Closes the outer side of a pool robot's track drive and holds the outer ends of its axles. Datum: the front axle; x runs to the rear axle, z is the distance from the robot's middle.

- Rod of 8 at x 0 and axle of 12 at x 318.9 end at z 183, tapped M4; each is pulled by up to 149 N.
- Chassis posts for 3.5 mm screws at x 95 and 210, z 146.
- The track fills z 135 to 178, round radii of 38 and 68; its inner teeth end 8.5 inside that outline as moulded, and 7.9 once the wheels stretch it. Both runs need backing against 43 N.
- An inlay 2 thick, 25 inside the outline, hides the screws: hooks 8 wide near both long edges at x 40, 165 and 290, peg of 4 at (195, 8). It must be removable.
- Stay within z 192.
- Left and right sides; sun; 60,000 a year.

A left and a right cover would need two moulds. If rails, posts and sockets are symmetrical about the line of the axles, one piece turns over and fits both sides, so I lay it out that way.

It is an ASA shell with a wall of about 3 mm and a rim that rolls over, 12 deep in all. Sockets take the rod and the axle, and each M4 screw clamps a 2.5 mm floor on to the steel end. Two long hollow posts reach in to the chassis at z 146, between the runs of the track.

Behind each run stands a rail, 2.6 thick, reaching in to z 140. Its face is 0.9 mm clear of the stretched track's teeth at its root, and 1.4 at its tip because of the draft, so it touches only when the run is pushed in. Ramps at both ends let the teeth climb on, and five ribs brace it.

The inlay sits flush in a recess with six hook slots. A notch 20 wide at the large end lets a screwdriver under it.

The part in CadQuery (millimetres):

```python
"""Side cover."""

import math
import cadquery as cq

SIDES = (1, -1)
WALL = 2.5
SHELL_WALL = 3
DRAFT = 1.0
PIN_DRAFT = 0.6
CLEAR_L = 3.8
SHELL_R = 1.5
FRONT_R, REAR_R = 38, 68
WHEELBASE = 317.5
FRONT = (-178, FRONT_R)
REAR = (FRONT[0] + WHEELBASE, REAR_R)
SPAN = math.dist(FRONT, REAR)
RAKE = math.degrees(math.atan2(REAR_R - FRONT_R, WHEELBASE))
RIB_H = 2.2
BELT = 3.5
LUG_H = 2.8  # the track's inner teeth
AXLE_D = 12
ROD_D = 8
PLAY = 0.3
COVER_X, COVER_H = 179, 12
COVER_INSET, INLAY_INSET, INLAY_T = 2.5, 25, 2
NOTCH_W, NOTCH_L, NOTCH_H = 20, 4.5, 3  # for prising the inlay off
HOOKS = (40, 165, 290)
HOOK_W = 8
HOOK_L = 8.4
RAIL, RAIL_X, RAIL_T, RAIL_RIBS = (28, 276), 140, 2.6, 5  # the slide rails behind both runs of the track, along the run
PEG = (195, 8)
PEG_D = 4
COVER_SEAT = 183  # where axle and rod end
COVER_POSTS = (95, 210)  # along the line of the axles
POST_X = 146


def steps(first, last, count):
    return [first + (last - first) * k / count for k in range(count + 1)]


def lean(height, angle=DRAFT):
    return abs(height) * math.tan(math.radians(angle))


def polar(radius, angle):
    return radius * math.cos(math.radians(angle)), radius * math.sin(math.radians(angle))


def pin(d, z0, z1, at=(0, 0), draft=PIN_DRAFT):
    """A round boss or core pin, d across at z0; it narrows toward z1 by the draft, or widens if that is negative."""
    base, direction = cq.Vector(at[0], at[1], z0), cq.Vector(0, 0, z1 - z0)
    if not draft:
        return cq.Solid.makeCylinder(d / 2, abs(z1 - z0), base, direction)
    return cq.Solid.makeCone(d / 2, d / 2 - lean(z1 - z0, draft), abs(z1 - z0), base, direction)


def pad(width, length, radius, z0, z1, at=(0, 0), draft=DRAFT):
    """A block with round corners, of that size at z0; it narrows toward z1 by the draft."""
    plane = cq.Workplane("XY", origin=(at[0], at[1], z0))
    if radius:
        plane = plane.placeSketch(cq.Sketch().rect(width, length).vertices().fillet(radius))
    else:
        plane = plane.rect(width, length)
    return plane.extrude(z1 - z0, taper=draft)


def teardrop(inset, z):
    """The outline over the track, less inset, from the front axle along x."""
    front, rear = FRONT_R - inset, REAR_R - inset
    a, b = polar(front, 90 + RAKE), polar(rear, 90 + RAKE)
    return (
        cq.Workplane("XY", origin=(0, 0, z))
        .moveTo(*a)
        .threePointArc((-front, 0), (a[0], -a[1]))
        .lineTo(SPAN + b[0], -b[1])
        .threePointArc((SPAN + rear, 0), (SPAN + b[0], b[1]))
        .close()
    )


INLAY_SEAT = COVER_X + COVER_H - INLAY_T


def hook_places():
    """The middles of the inlay's hooks, on its underside."""
    half = [(x, FRONT_R - INLAY_INSET + lean(x, RAKE) - 4 - 1.35) for x in HOOKS]
    return [(x, s * y) for x, y in half for s in SIDES]


def inlay_holes():
    slots = [pad(HOOK_W + 1, 3.2, 0, INLAY_SEAT, INLAY_SEAT - HOOK_L, place) for place in hook_places()]
    return [*slots, pin(PEG_D + 0.4, INLAY_SEAT, INLAY_SEAT - SHELL_WALL, PEG, DRAFT)]


def cover_counterbores():
    top = COVER_X + COVER_H
    return ([pin(8.8, COVER_SEAT + WALL, top, (x, 0), -DRAFT) for x in (0, SPAN)]
            + [pin(7.4, POST_X + WALL, top, (x, 0), -PIN_DRAFT) for x in COVER_POSTS])


def cover_body(wall):
    """The cover's rim rolls over into a shallow cone round the inlay."""
    rows = [(0, 0), (0.15, 3), (0.9, 5.4), (2.6, 7.2), (5.5, 8.4), (13, 10.4), (INLAY_INSET - COVER_INSET - 1, COVER_H)]
    if wall:
        rows = [(wall, -1), (wall + 0.1, 2.4), (wall + 0.7, 3.9), (wall + 3.4, 5.4), (13.5, 7.3), (INLAY_INSET - COVER_INSET - 1, COVER_H - INLAY_T - wall)]
    return cq.Solid.makeLoft([teardrop(COVER_INSET + inset, COVER_X + z).val() for inset, z in rows], True)


def slide_rail():
    """The rail behind the upper run of the track, with a ramp at each end and ribs behind it. The lugs bear on it after 0.9 of sag, as the wheels hold the track 0.6 further out than it is moulded."""
    (start, end), face, root = RAIL, FRONT_R - RIB_H - BELT - LUG_H - 0.3, COVER_X + 7.5
    line = [(start, face - 3), (start + 10, face), (end - 10, face), (end, face - 3)]
    foot = (
        cq.Workplane("XY", origin=(0, 0, root))
        .polyline(line[::-1] + [(x, y - RAIL_T) for x, y in line])
        .close()
        .val()
    )
    tip = foot.offset2D(-lean(root - RAIL_X, PIN_DRAFT), "intersection")[0].translate(cq.Vector(0, 0, RAIL_X - root))
    rail = cq.Workplane(obj=cq.Solid.makeLoft([foot, tip], True)).rotate((0, 0, 0), (0, 0, 1), RAKE)
    rib = (
        cq.Workplane("YZ")
        .polyline([(-1, root), (-14, root), (-2.6, RAIL_X + 3), (-1, RAIL_X + 3)])
        .close()
        .extrude(2, both=True)
        .intersect(pad(2, 40, 0, root, RAIL_X, draft=PIN_DRAFT))
    )
    ribs = [rib.translate((x, face, 0)).rotate((0, 0, 0), (0, 0, 1), RAKE) for x in steps(start + 26, end - 22, RAIL_RIBS - 1)]
    return rail, ribs


def make_side_cover():
    top = COVER_X + COVER_H
    cover = (
        cq.Workplane(obj=cover_body(0))
        .cut(cover_body(SHELL_WALL))
        .cut(teardrop(INLAY_INSET - 0.2, top - INLAY_T).extrude(INLAY_T))
    )
    # the notch at the wide end reaches under the inlay
    cover = cover.cut(pad(2 * NOTCH_L, NOTCH_W, 2, top, top - NOTCH_H, (SPAN + REAR_R - INLAY_INSET, 0), 3))

    rail, ribs = slide_rail()
    cover = cover.union(rail).union(rail.mirror("XZ"))
    # the long roots of the rails, which are shorter than the straight runs of the rim
    cover = (
        cover.edges()
        .filter(lambda edge: 100 < edge.Length() < 300
                and COVER_X + 4 < edge.Center().z < COVER_X + 7
                and 10 < edge.Center().x < SPAN - 30)
        .fillet(SHELL_R)
    )
    for rib in ribs:
        cover = cover.union(rib).union(rib.mirror("XZ"))

    # sockets for rod and axle, posts on the chassis, a rib, and shafts for the inlay's hooks
    bosses = [pin(d + 5, COVER_X + 0.9 - 1.4 * (d == ROD_D), top - 2, (x, 0), -DRAFT) for x, d in ((0, ROD_D), (SPAN, AXLE_D))]
    bosses += [pin(11.4, POST_X, top - 2, (x, 0), -PIN_DRAFT) for x in COVER_POSTS]
    bosses += [pad(SPAN - 10, 1.5, 0, top - 2, COVER_X + 3, (SPAN / 2, 0), PIN_DRAFT)]
    bosses += [pad(HOOK_W + 4.4, 6.6, 1, INLAY_SEAT - 1, INLAY_SEAT - HOOK_L, place) for place in hook_places()]
    for boss in bosses:
        cover = cover.union(boss)

    holes = [pin(d, COVER_X - 1, COVER_SEAT, (x, 0), 0) for x, d in ((0, ROD_D + 2 * PLAY), (SPAN, AXLE_D + PLAY))]
    holes += cover_counterbores() + inlay_holes()
    holes += [pin(4.7, COVER_SEAT, top, (x, 0), 0) for x in (0, SPAN)]
    holes += [pin(CLEAR_L + 0.4, POST_X, POST_X + 3, (x, 0), 0) for x in COVER_POSTS]
    for hole in holes:
        cover = cover.cut(hole)
    return cover


result = make_side_cover()
```
